- Reaches from a hand exoskeleton's knuckle plates over the little finger's middle joint, and lifts its second bone.
- Datum: the link's pivot, a 3.94 mm sleeve between two plates. Shims leave 6.1 mm of room there.
- A strut drives it by a 6 mm pin, 6.4 mm long, at (3, −15). The strut's end is 2.8 mm thick with a 5 mm radius, and swings between 160° and 192° from x.
- The finger's loop hangs on an M3 screw at (47, −52). It pulls with 10 N at work and lets go at 24 N, toward 205°.
- The bent joint needs a clear circle of 18 mm radius about (24, −31).
- Five a year.

The joint lies in the straight line from pivot to loop, so the link must arch over it. A hooked profile in 6 mm acetal sheet does this. It is laser-cut, slides well on its sleeve, and at just 6 mm fits the 6.1 mm room with 0.1 mm of play. But this sheet is sold up to 6.5 mm thick, which would jam, so measure it first. With 0.3 mm shims in place of the two 0.5 mm ones the room is 6.5 mm, for sheet up to 6.4 mm; with 0.2 mm shims it is 6.7 mm, for the thickest.

Hollows of 20 and 12.5 mm radius clear the joint. Where it is bent hardest, the arch is 10.6 mm deep: 24 N × 45 mm / 112 mm³ = 10 MPa when the loop lets go.

At the heel the strut needs support on both sides, so I slot the link 3 mm wide and keep two 1.5 mm cheeks. A 28 mm cutter comes in from behind and below. It reaches 5.6 mm past the pin, enough for the strut's 5 mm end, and leaves 4.7 mm of wall to the pivot hole.

The pivot hole is reamed to 4 mm. The heel hole is 5.97 mm, so the pin presses in and the strut turns on it.

CAD program (CadQuery, mm):

```python
"""Short link."""

from math import asin, atan2, cos, degrees, hypot, radians, sin
import cadquery as cq

M3_HOLE = 3.2
LINK_HOLE = 4
BLACK_T = 6
LINK_R, HEEL_R = 5, 5
LINKS = {
    "short": {"heel": (3, -15), "inside": [(24, -31, -20), (42, -31, -12.5)], "tip": (47, -52), "spare": [], "outside": [(45, -30, 21), (8, -56, 60)]},
    "long": {"heel": (3, -13), "inside": [(26, -34, -24), (45, -36, -19), (52, -43, -10)], "tip": (45, -57), "spare": [(53, -59)],
             "outside": [(57, -52, 14), (42, -39, 33), (20, -48, 50)]},
    "index": {"heel": (3, -13), "inside": [(26, -34, -24), (45, -33, -18)], "tip": (44, -56), "spare": [(52, -55)], "outside": [(46, -33, 28), (20, -48, 50)]},
}
HEEL_SLOT_W, HEEL_CUTTER_D, HEEL_CUTTER_OFF, HEEL_CUTTER_ANGLE = 3, 28, 8.4, 220
HEEL_PIN_EDGE = 0.2
HEEL_PRESS_HOLE = 5.97


def polar(centre, r, angle):
    return (centre[0] + r * cos(radians(angle)), centre[1] + r * sin(radians(angle)))


def band(circles):
    """The outline that a band takes anticlockwise round circles (x, y, r); a negative r is a hollow."""
    pairs = list(zip(circles, circles[1:] + circles[:1]))
    ways = [degrees(atan2(b[1] - a[1], b[0] - a[0]) + asin((a[2] - b[2]) / hypot(b[0] - a[0], b[1] - a[1]))) for a, b in pairs]
    outline = cq.Workplane("XY").moveTo(*polar(circles[0], circles[0][2], ways[0] - 90))
    for (a, b), way, onward in zip(pairs, ways, ways[1:] + ways[:1]):
        turn = (onward - way) % 360 - 360 * (b[2] < 0)
        start, middle, end = [polar(b, b[2], way - 90 + turn * part) for part in (0, 0.5, 1)]
        outline = outline.lineTo(*start).threePointArc(middle, end)
    return outline.close()


def link_outline(size):
    link = LINKS[size]
    return band([(0, 0, LINK_R), (*link["heel"], HEEL_R), *link["inside"], (*link["tip"], LINK_R), *link["outside"]])


def link_holes(size):
    link = LINKS[size]
    return [((0, 0), LINK_HOLE), (link["heel"], HEEL_PRESS_HOLE), *[(spot, M3_HOLE) for spot in (link["tip"], *link["spare"])]]


def heel_cutter(size):
    return polar(LINKS[size]["heel"], HEEL_CUTTER_OFF, HEEL_CUTTER_ANGLE)


size = "short"

link = link_outline(size).extrude(BLACK_T)
for spot, d in link_holes(size):
    link = (
        link.faces(">Z")
        .workplane(origin=(0, 0, BLACK_T))
        .pushPoints([spot])
        .cskHole(d, d + 2 * HEEL_PIN_EDGE, 90)
    )

cutter = (
    cq.Workplane("XY", origin=(0, 0, (BLACK_T - HEEL_SLOT_W) / 2))
    .pushPoints([heel_cutter(size)])
    .circle(HEEL_CUTTER_D / 2)
    .extrude(HEEL_SLOT_W)
)

result = link.cut(cutter)
```
